A classroom robot car has a spinning disc, lying flat, as its foremost point. We need the ring round that disc, which meets walls and table legs first.

- Seat on the disc: 58 mm across, from 1.7 to 8.8 mm above the floor, narrowing upwards by 0.6 degrees a side. Below it a ledge, 60 mm across, runs down to the floor.
- The disc slides on that ledge, and the ring must not touch the floor.
- Outside diameter about 70 mm.
- Bumps of 14 N at the edge, at up to 200 rpm.
- It goes on by hand from above, without glue, and may be taken off again.
- Yearly need: 10,000.

A bumper that holds itself on a plain seat has to be elastic, so it is compression moulded in natural rubber.

The bore is moulded at 56.6 mm, 1.4 mm under the seat, and tapers with it. A step in the lower side, 1.2 mm deep, fits round the ledge. The ring therefore can't slip down, and its underside stays 0.5 mm above the floor. It is 8 mm thick.

About 6.5 mm of rubber lies between the seat and the outer edge to soften a bump. The edges are rounded to 1.5 mm.

Each shoulder has 32 notches, 0.8 mm deep, the two rows staggered by half a step. A plain band 1 mm wide runs between the rows. The mould parts in this band, so each half draws its own notches freely.

CAD program (build123d, mm):

```python
"""Disc tyre. Its origin is the middle of its thickness, 4.5 mm above the floor; +z is up."""

import math
from build123d import *

DRAFT = 1
BORE_DRAFT = 0.6
TYRE_STRETCH = 1.4  # on the diameter: the bore is moulded 2.4 % under its seat
DISC_D, DISC_T, DISC_EDGE = 70, 8, 1.5
DISC_NOTCHES, NOTCH_D, NOTCH_DEPTH, NOTCH_GAP = 32, 4, 0.8, 0.5
DISC_RIM_D = 58
DISC_LIP_D, DISC_LIP_Z = 60, -2.8  # the tyre sits on this lip


def lean(height, angle=DRAFT):
    """What a drafted wall gives up over a height."""
    return height * math.tan(math.radians(angle))


def corners_at(sketch, points):
    return [v for v in sketch.vertices() if any(math.dist((v.X, v.Y), p) < 0.01 for p in points)]


outer, bore, lip, side = DISC_D / 2, (DISC_RIM_D - TYRE_STRETCH) / 2, (DISC_LIP_D - TYRE_STRETCH) / 2, DISC_T / 2
with BuildPart() as tyre:
    with BuildSketch(Plane.XZ) as section:
        Polygon((outer, -side), (outer, side), (bore - lean(side - DISC_LIP_Z, BORE_DRAFT), side), (bore, DISC_LIP_Z),
                (lip, DISC_LIP_Z), (lip, -side), align=None)
        fillet(corners_at(section.sketch_local, [(outer, -side), (outer, side)]), DISC_EDGE)
    revolve(axis=Axis.Z)
    # tread: notches in both shoulders, staggered
    for way, start in ((1, 0), (-1, 180 / DISC_NOTCHES)):
        with BuildSketch(Plane.XY.offset(way * NOTCH_GAP)):
            with PolarLocations(outer - NOTCH_DEPTH + NOTCH_D / 2, DISC_NOTCHES, start_angle=start):
                Circle(NOTCH_D / 2)
        extrude(amount=way * side, mode=Mode.SUBTRACT)

result = tyre.part
```
